- Joins a drone's motor to its arm and roofs the speed controller. Datum: rotor axis and arm-tube axis; inward is toward the craft.
- Motor: base 34 across, seat 14 above the tube's axis, four M3 from below on a 25 circle. Its shaft turns 0.2 above the seat.
- Arm: 16 mm tube, ending 39 inward. Two loose half-clamps press it up from below at 46 and 64 inward, each with M3 threads 11.5 either side; they stop 0.3 below the tube's axis.
- Controller: 40 × 22 × 7, under the motor, its top 3 below the tube's axis. Three 2.3 mm motor leads come down 29.5 inward through a rubber grommet for a 7 × 13 slot in 3 mm plate.
- End cap: plug 29.4 wide, up to 11 above the tube's axis, enters 8 from 29 outward; two screws 25 outward, 9 either side.
- Load: 37 N upward at the rotor axis. Wet outdoors; 160 a year.

One milled block of 6061 does three jobs: motor seat, upper half of the arm's clamp and roof over the controller. It is cut from flat bar in two setups, first the underside with bay, seat and holes, then the motor's face.

The block is 97 × 34 mm, as wide as the motor's base. A half-round seat takes the tube. The underside stops 0.3 mm above the tube's axis, so 0.6 mm stays open and the screws grip the tube, not the other half.

The bay is 30 mm wide and open outward for the cap's plug. It leaves 2 mm walls and the 3 mm roof that the grommet needs. The channel is stressed most just inward of the lead slot, 34 mm from the rotor axis: 37 × 34 = 1,260 N mm gives about 7 MPa.

A 10 mm hole under the shaft keeps its turning end off the seat. A shallow groove crosses the top between the clamp screws.

CAD program (build123d, mm):

```python
"""Motor mount."""

import math
from build123d import *

M3_CLEAR = 3.4
TUBE_D = 16
CLAMP_PITCH = 23
CLAMP_SPLIT = 0.6
MOUNT_CLAMPS = (-64, -46)
MOUNT_FROM, MOUNT_TO, MOUNT_W, MOUNT_TOP, MOUNT_R = -68, 29, 34, 14, 3
BAY_FROM, BAY_W, BAY_TOP, BAY_R = -38, 30, 11, 4
WAIST_AT, WAIST_W, WAIST_DEPTH = -55, 9, 3
LEAD_SLOT_AT, LEAD_SLOT = -29.5, (7, 13)
SHAFT_RELIEF = 10
CAP_SCREW_AT = 25
CAP_SCREW_PITCH = 18
MOTOR_PCD = 25  # four M3


def grid(x_pitch, y_pitch, x=0, y=0):
    """The four corners of a hole pattern about x, y."""
    return [(x + i * x_pitch / 2, y + j * y_pitch / 2) for i, j in CORNERS]


SIDES = (-1, 1)
CORNERS = [(-1, -1), (1, -1), (1, 1), (-1, 1)]
DOWN = (Align.CENTER, Align.CENTER, Align.MAX)
MOTOR_HOLES = grid(MOTOR_PCD / math.sqrt(2), MOTOR_PCD / math.sqrt(2))
CAP_HOLES = [(CAP_SCREW_AT, s * CAP_SCREW_PITCH / 2) for s in SIDES]


def drill(points, d):
    """Holes along z through the piece in hand."""
    with Locations(*points):
        Hole(d / 2)


def mount_plan():
    with BuildSketch() as plan:
        with Locations((MOUNT_FROM, 0)):
            Rectangle(MOUNT_TO - MOUNT_FROM, MOUNT_W, align=(Align.MIN, Align.CENTER))
        fillet(plan.vertices().group_by(Axis.X)[0], MOUNT_R)
    return plan.sketch


with BuildPart() as mount:
    with BuildSketch(Plane.XY.offset(CLAMP_SPLIT / 2)):
        add(mount_plan())
    extrude(amount=MOUNT_TOP - CLAMP_SPLIT / 2)
    with BuildSketch():  # bay for the speed controller, open at the outer end
        with Locations((BAY_FROM, 0)):
            RectangleRounded(MOUNT_TO - MOUNT_FROM, BAY_W, BAY_R, align=(Align.MIN, Align.CENTER))
    extrude(amount=BAY_TOP, mode=Mode.SUBTRACT)
    with BuildSketch(Plane.YZ.offset(MOUNT_FROM)):
        Circle(TUBE_D / 2)
    extrude(amount=BAY_FROM - MOUNT_FROM, mode=Mode.SUBTRACT)
    with Locations((WAIST_AT, 0, MOUNT_TOP)):
        Box(WAIST_W, MOUNT_W, WAIST_DEPTH, align=DOWN, mode=Mode.SUBTRACT)
    with BuildSketch():
        with Locations((LEAD_SLOT_AT, 0)):
            SlotOverall(*LEAD_SLOT[::-1], rotation=90)
    extrude(amount=MOUNT_TOP, mode=Mode.SUBTRACT)
    drill([(u, s * CLAMP_PITCH / 2) for u in MOUNT_CLAMPS for s in SIDES] + MOTOR_HOLES + CAP_HOLES, M3_CLEAR)
    drill([(0, 0)], SHAFT_RELIEF)

result = mount.part
```
